Needed: 400 gears a year to turn a welding table slowly, up to 2 rpm, in grease. The gear's axis and upper face are the datum. It hangs under a spindle flange with a 100 mm spigot, six M8 threads on a 144 mm circle at 50° and every 60°, and two 8 mm pins at 35° and 215° that reach 15 mm down. A pinion with 17 teeth of module 3, 20°, 27 mm wide and centred 12.5 mm below the datum, stands 153 mm from the axis. Torque is 370 N m in work and 680 N m at the motor's limit. A fixed flange, 180 mm across, lies 29.3 mm below the datum. One screw of the pinion's gearbox sits under the gear, 110.5 mm from the axis, and has to be reached with a key.

The centre distance fixes 85 teeth: 2 × 153 / 3 − 17. At 680 N m the tooth force is 680 / 0.1275 = 5.3 kN, and the tooth roots see 5,333 / (25 × 3 × 0.44) = 162 MPa. Heat-treated 42CrMo4 plate takes that with no hardening afterwards, so the teeth don't distort.

The blank is laser cut, bored, and then hobbed from that bore, which keeps the teeth true to the spigot. The pinion is 2 mm wider, so small errors in height don't shorten the contact.

The six screws come from below in 8.5 mm counterbores. Standing proud, their 8 mm heads would hit the fixed flange, which is only 4.3 mm away. The pin holes are 8.3 mm, because the spigot does the centring. Three 10 mm holes at a radius of 110.5 mm let a key through to the gearbox screw.

The part in build123d (millimetres):

```python
"""Table gear. Its underside is at z = 0, and its upper face, the datum, at z = 25."""

from collections import namedtuple
from math import acos, cos, degrees, radians, sin, tan
from build123d import *

def polar(radius, angle):
    return radius * cos(radians(angle)), radius * sin(radians(angle))


def ring_of(radius, count, start=0):
    return [polar(radius, start + 360 * k / count) for k in range(count)]


CLEAR = {3: 3.4, 4: 4.5, 5: 5.5, 6: 6.6, 8: 9, 10: 11, 12: 13.5}
COUNTERBORE = {6: 11, 8: 15, 10: 18}
LEAD_IN = 0.5
MODULE, BACKLASH = 3, 0.15
TURN_PINION_TEETH = 17
GEAR_TEETH = 85
GEAR_T = 25
TURN_CENTRES = MODULE * (GEAR_TEETH + TURN_PINION_TEETH) / 2
Gearbox = namedtuple("Gearbox", "centres half top width hub spigot circle neck flange holes cap wheel_r")
TURN_BOX = Gearbox(50, 60, 84, 85, 92, 70, 85, 80, 80, 33, 40, 39)
GEAR_BORE = 100
FLANGE_R = 72
GEAR_SCREWS = ring_of(FLANGE_R, 6, 50)
FLANGE_PINS = ring_of(FLANGE_R, 2, 35)
PIN_HOLE_D = 8.3
KEY_HOLES, KEY_HOLE_D = ring_of(TURN_CENTRES - TURN_BOX.circle / 2, 3), 10  # a key reaches the gearbox's inner screw through the gear
SCREW_SINK = 8.5
DOWN = (Align.CENTER, Align.CENTER, Align.MAX)


def face_at(origin, normal, x_dir=None):
    return Plane(origin=origin, x_dir=x_dir, z_dir=normal)


def top(z):
    return Plane.XY.offset(z)


def holes(points, d, plane=Plane.XY, depth=None):
    with Locations(plane), Locations(*points):
        if depth:
            Cylinder(d / 2, depth, align=DOWN, mode=Mode.SUBTRACT)
        else:
            Hole(d / 2)


def coned(points, d, mouth, plane):
    with Locations(plane), Locations(*points):
        Cone(d / 2, mouth / 2, (mouth - d) / 2, align=DOWN, mode=Mode.SUBTRACT)


def counterbored(points, size, depth, plane):
    holes(points, CLEAR[size], plane)
    holes(points, COUNTERBORE[size], plane, depth)


def bored(points, d, plane):
    """A seat for a spigot, with its lead-in on that plane."""
    holes(points, d, plane)
    coned(points, d, d + 2 * LEAD_IN, plane)


def under(z=0):
    """The underside at z; its second coordinate runs against y."""
    return face_at((0, 0, z), (0, 0, -1), (1, 0, 0))


def flipped(points):
    return [(x, -y) for x, y in points]


def gear_outline(teeth, first=0, count=None):
    """Involute teeth with a gap on the X axis; with a count, only so many from the first, closed by a chord."""
    pitch_r = MODULE * teeth / 2
    base_r, tip_r, root_r, step = pitch_r * cos(radians(20)), pitch_r + MODULE, pitch_r - 1.25 * MODULE, 360 / teeth
    involute = lambda r: degrees(tan(acos(min(base_r / r, 1))) - acos(min(base_r / r, 1)))
    half = lambda r: step / 4 - degrees(BACKLASH / 2 / pitch_r) + involute(pitch_r) - involute(r)
    foot_r = max(base_r, root_r)
    radii = [foot_r, (foot_r + pitch_r) / 2, pitch_r, (pitch_r + tip_r) / 2, tip_r]
    edges = []
    for k in range(first, first + (count or teeth)):
        middle = (k + 0.5) * step
        for way in (-1, 1):
            flank, root = [polar(r, middle + way * half(r)) for r in radii], polar(root_r, middle + way * half(foot_r))
            if foot_r > root_r:
                edges += [Edge.make_line(root, flank[0]), Edge.make_three_point_arc(*flank[:3]), Edge.make_three_point_arc(*flank[2:])]
            else:
                edges.append(Edge.make_three_point_arc(*flank[::2]))
        edges.append(Edge.make_three_point_arc(*(polar(tip_r, middle + way * half(tip_r)) for way in (-1, 0, 1))))
        last = count and k == first + count - 1
        edges.append(Edge.make_line(polar(root_r, middle + half(foot_r)), polar(root_r, (first + 0.5) * step - half(foot_r) if last else middle + step - half(foot_r))))
    return Face(Wire(edges))


with BuildPart() as part:
    extrude(gear_outline(GEAR_TEETH), GEAR_T, dir=(0, 0, 1))
    bored([(0, 0)], GEAR_BORE, top(GEAR_T))
    counterbored(flipped(GEAR_SCREWS), 8, SCREW_SINK, under())
    holes(FLANGE_PINS, PIN_HOLE_D)
    holes(KEY_HOLES, KEY_HOLE_D)

result = part.part
```
